- Gives a robot vacuum three fin-shaped keys, each working its own switch.
- Datum: robot centre on the floor; x forward, z up, mm.
- The dome above has its outer crown at z = 68, radius 2730, wall 2.
- Fin openings start at (-116.5, 0) and (-86.5, ±27.5). From there: base corners (1, ±13.5), sides curving through (13, ±4.7), tip (27, 0), all 0.3 wider.
- Switch buttons: 6 ahead of each start, tops at z = 64.8, travel 0.25, force 1.6 N; bodies 6 x 6.
- Circuit board below, top at z = 60.5.
- Dome bosses 4.6 across reach the board at (-58, 0) and (-92, ±21).
- Two 2 mm dome pegs at (-47, ±24) have shoulders at z = 63.2; a rib beside the front boss ends there too.
- A lamp shines up at (-77, 0) through a window whose 5.6 x 11.6 flange needs support at z = 63.2.
- 50,000 a year.

Separate keys would each need a guide and a return spring. Here one ABS moulding holds all three on flexing arms, and the switches return them.

The frame and arms are 1.2 mm thick, and each arm is 4 mm wide. A press tilts a key by about 0.6 degrees over some 11 mm of free arm. The strain is 1.2 x 0.010 / (2 x 11), about 0.05 %, so the arm adds almost nothing to the switch's 1.6 N.

The fins stand 1.4 mm above the dome, where a finger finds them. They are hollow under a 1.3 mm top, which avoids sink marks and makes room for the switch bodies. A 2.2 mm stud inside each stops 0.05 mm above its button. A wider flange under each fin keeps it from coming out through the dome.

A collar round the front boss clamps the frame between board and rib, and two holes fit the pegs. A slot passes the lamp's light, and the frame round it carries the window. The fins are painted light grey, with the arms masked.

The part in CadQuery (millimetres):

```python
"""Keypad."""

import math
import cadquery as cq

DRAFT = 1
BOARD = 1.6
SMALL_BOSS = 4.4
LEAD = 0.3  # chamfer at the mouth of a bore
CROWN, DOME = 68, 2730  # height and radius
KEYS = [(-116.5, 0), (-86.5, 27.5), (-86.5, -27.5)]  # middle of each fin's base: M, S, L
KEY_LENGTH, KEY_WIDTH, KEY_PROUD = 26, 27, 1.4
LAMP_X = -77
KEYPAD_Z, KEYPAD_TOP, KEY_BOARD_Z = 62, 63.2, 58.9
KEY_SWITCHES = [(x + 6, y) for x, y in KEYS]
KEY_SCREWS = [(-92, 21), (-92, -21), (-58, 0)]
KEYPAD_PEGS = [(-47, 24), (-47, -24)]
KEY_ROOTS = [-81, -50, -50]  # x where each key's arm leaves the frame


def tan(angle):
    return math.tan(math.radians(angle))


def flat(points, r=0):
    """A polygon in XY, with rounded corners."""
    face = cq.Sketch().polygon([*points, points[0]])
    return face.vertices().fillet(r).reset() if r else face


def rect(x0, x1, y0, y1, r=0):
    return flat([(x0, y0), (x1, y0), (x1, y1), (x0, y1)], r)


def pad(x, y, length, width, r=0):
    return rect(x - length / 2, x + length / 2, y - width / 2, y + width / 2, r)


def level(z):
    return cq.Workplane("XY", origin=(0, 0, z))


def plate(face):
    """The outline, as thick as the frame."""
    return level(KEYPAD_Z).placeSketch(face).extrude(KEYPAD_TOP - KEYPAD_Z)


def prisms(face, z0, z1):
    """The outline at each key, narrowing by its draft from z0 toward z1."""
    return level(z0).pushPoints(KEYS).placeSketch(face).extrude(z1 - z0, taper=DRAFT)


def skin(inset=0):
    """The ball whose top is the dome."""
    return level(CROWN - DOME).sphere(DOME - inset)


def fin():
    """A key's outline: a shark's fin that points forward."""
    half = KEY_WIDTH / 2
    return (
        cq.Sketch()
        .arc((1, -half), (13, -4.7), (KEY_LENGTH + 1, 0))
        .arc((KEY_LENGTH + 1, 0), (13, 4.7), (1, half))
        .arc((1, half), (0, 0), (1, -half))
        .assemble()
        .vertices()
        .fillet(0.6)
        .reset()
    )


# frame, flexing arms and the keys' flanges
keypad = plate(rect(KEY_ROOTS[1], KEY_ROOTS[1] + 6, -31, 31, 1))
keypad = keypad.union(plate(rect(KEY_ROOTS[0], KEY_ROOTS[1] + 1, -7.5, 7.5, 1)))
for (x, y), root in zip(KEYS, KEY_ROOTS):
    keypad = keypad.union(plate(rect(x + 20, root + 1, y - 2, y + 2)))
    keypad = keypad.union(plate(flat([(x - 1.2, y - 14.6), (x + KEY_LENGTH + 2.5, y), (x - 1.2, y + 14.6)], 1.5)))

# hollow keys
keypad = keypad.union(prisms(fin(), KEYPAD_TOP, CROWN + 2).intersect(skin(-KEY_PROUD)))
hollow = flat([(1.4, -11.3), (12, -3.8), (19, -0.9), (19, 0.9), (12, 3.8), (1.4, 11.3)], 0.6)
keypad = keypad.cut(prisms(hollow, KEYPAD_Z, CROWN + 2).intersect(skin(1.3 - KEY_PROUD)))

# posts that press the switches
post_z = KEY_BOARD_Z + BOARD + 4.35
posts = level(post_z).pushPoints(KEY_SWITCHES).circle(2.2 / 2).extrude(CROWN + 2 - post_z)
keypad = keypad.union(posts.intersect(skin(-0.8)))

# screw boss
high = KEYPAD_Z - KEY_BOARD_Z - BOARD
boss = cq.Solid.makeCone(
    7.4 / 2, 7.4 / 2 - high * tan(DRAFT), high, cq.Vector(*KEY_SCREWS[2], KEYPAD_Z), cq.Vector(0, 0, -1)
)
keypad = keypad.union(cq.Workplane(obj=boss))

# screw hole with its lead-in, and peg holes
keypad = (
    keypad.copyWorkplane(level(KEYPAD_TOP))
    .pushPoints([KEY_SCREWS[2]])
    .cskHole(SMALL_BOSS + 0.4, SMALL_BOSS + 0.4 + 2 * LEAD, 90)
    .pushPoints(KEYPAD_PEGS)
    .hole(2.2)
)

# lamp window
keypad = keypad.cut(plate(pad(LAMP_X, 0, 2.6, 8, 0.5)))

result = keypad
```
